The last piece of a blower's air path: it speeds up the stream, and users take it off by hand when they want a broad one. Our fan delivers 0.17 m³/s with about 2 kPa left for the jet, and we want at least 50 m/s.

It fits over the end of a plastic tube. Measured back from the tube's open end, the outside grows from 86 mm at 0 to 88.2 mm at 33 mm, and stays 88.2 until 69 mm. The tube's bore is 82.4 mm. Two studs stand opposite each other, centred 43.5 mm back: 12 mm wide at the foot, 9 mm at 2.8 mm height, then a 4.7 mm tip at 4 mm height.

The air pushes the nozzle off with only about 2 N, but it gets dropped and knocked against kerbs. It must go on and off without tools, in gloves. 100,000 a year.

2 kPa can drive air at √(2 x 2,000/1.2) = 58 m/s. At 0.17 m³/s that needs 29 cm², so the outlet bore is 61 mm.

HDPE survives kerbs, and extrusion blow moulding gives a light hollow piece with one 1.8 mm wall. The wall's thickness varies, though, so the fit can't rely on friction. The rear bore is 89 mm, 0.8 mm over the tube, and a bayonet does the holding.

Two L-shaped channels, 3 mm deep, are raised in the wall. The user pushes until the studs reach the corners, then twists by 20°. The studs' tips stand 0.6 mm higher than the channel's roof on a centred tube, so the wall gives a little and they click into 6 mm holes. The channels' flanks slope at 30°, which lets the parison fill them.

Past the tube's end the wall curves in smoothly to the outlet. The whole piece is 175 mm long, and 69 mm of that overlaps the tube and steadies it.

The part in FreeCAD (millimetres):

```python
"""Nozzle. x runs forward along its axis from the rear rim, which sits 69 mm behind the tube's open end."""

import math
import FreeCAD as App
import Part
from FreeCAD import Vector

OUT = 72  # beyond the widest face
TUBE_WALL, STUD_X = 1.8, 25.5
SOCKET_R = 46.3  # 0.8 of play on the diameter, as the blown wall strays by a tenth
NOZZLE = [(0, 48.1), (3, 48.1), (4.5, SOCKET_R), (36, SOCKET_R), (83, 44.9, 110), (140, 33, 170), (175, 32.3)]
CHANNEL = [(-9, 0.8), (18.5, 0.8, 4.2), (18.5, -15.2, 6.9), (32.5, -15.2, 6.9), (32.5, 15.3, 6), (-9, 15.3)]  # bayonet, seen square on
CHANNEL_H, CHANNEL_FLANK, CHANNEL_TURN, DETENT = 3, 30, 16.4, 6  # the flanks slope, so that the parison fills them
LOCK_ANGLE = 2 * math.degrees(math.asin(CHANNEL_TURN / 2 / SOCKET_R))


def outline(points, y=0):
    """A closed outline, upright at y; a third number in a point is the radius of its corner."""
    corners = [Vector(p[0], y, p[1]) for p in points]
    stops, arcs = [], []
    for i, (point, corner) in enumerate(zip(points, corners)):
        if len(point) == 2:
            stops.append((corner, corner))
            arcs.append(None)
            continue
        radius = point[2]
        back = (corners[i - 1] - corner).normalize()
        ahead = (corners[(i + 1) % len(corners)] - corner).normalize()
        half = back.getAngle(ahead) / 2
        first = corner + back * (radius / math.tan(half))
        last = corner + ahead * (radius / math.tan(half))
        middle = corner + (back + ahead).normalize() * (radius / math.sin(half) - radius)
        stops.append((first, last))
        arcs.append(Part.Arc(first, middle, last).toShape())
    edges = []
    for i, arc in enumerate(arcs):
        if arc:
            edges.append(arc)
        edges.append(Part.LineSegment(stops[i][1], stops[(i + 1) % len(stops)][0]).toShape())
    return Part.Wire(edges)


def left(way):
    return Vector(-way.y, way.x, 0).normalize()


def inset(points, depth):
    """A chain of points moved to its left."""
    ways = [left(b - a) for a, b in zip(points, points[1:])]
    return [p + (a + b) * (depth / (1 + a.dot(b))) for p, a, b in zip(points, ways[:1] + ways, ways + ways[-1:])]


def sleeve(profile, depth):
    """The round body inside a profile; it runs past both ends where it is a bore."""
    moved = inset([Vector(p[0], p[1], 0) for p in profile], -depth)
    points = [(p.x, p.y, *corner[2:]) for p, corner in zip(moved, profile)]
    past = 1 if depth >= TUBE_WALL else 0
    start, end = profile[0][0] - past, profile[-1][0] + past
    section = outline([(start, 0), (start, points[0][1]), *points[1:-1], (end, points[-1][1]), (end, 0)])
    return Part.Face(section).revolve(Vector(0, 0, 0), Vector(1, 0, 0), 360)


def channel(grow, y):
    """The channel's outline at y, grown sideways; its round corners keep their centres."""
    points = [Vector(p[0], p[1], 0) for p in CHANNEL]
    grown = []
    for i, (p, corner) in enumerate(zip(inset(points, -grow), CHANNEL)):
        if len(corner) == 2:
            grown.append((p.x, p.y))
        else:
            turn = (points[i] - points[i - 1]).cross(points[i + 1] - points[i]).z
            grown.append((p.x, p.y, corner[2] + math.copysign(1, turn) * grow))
    return outline(grown, y)


def duct(depth):
    """Nozzle as a full body at a depth under its outer face, with the forms on both its sides."""
    start, end = SOCKET_R - 6, SOCKET_R + 5.2
    flank = math.radians(CHANNEL_FLANK)
    grow = 3.5 - depth / math.cos(flank)
    narrowed = grow - (end - start) * math.tan(flank)
    form = Part.makeLoft([channel(grow, -start), channel(narrowed, -end)], True, True)
    form = form.rotated(Vector(0, 0, 0), Vector(1, 0, 0), -LOCK_ANGLE / 2)
    forms = form.fuse(form.rotated(Vector(0, 0, 0), Vector(1, 0, 0), 180)).common(sleeve(NOZZLE, depth - CHANNEL_H))
    return sleeve(NOZZLE, depth).fuse(forms)


detents = Part.makeCylinder(DETENT / 2, 2 * OUT, Vector(STUD_X, -OUT, 0), Vector(0, 1, 0))

result = duct(0).cut(duct(TUBE_WALL)).cut(detents).removeSplitter()
Part.show(result)
```
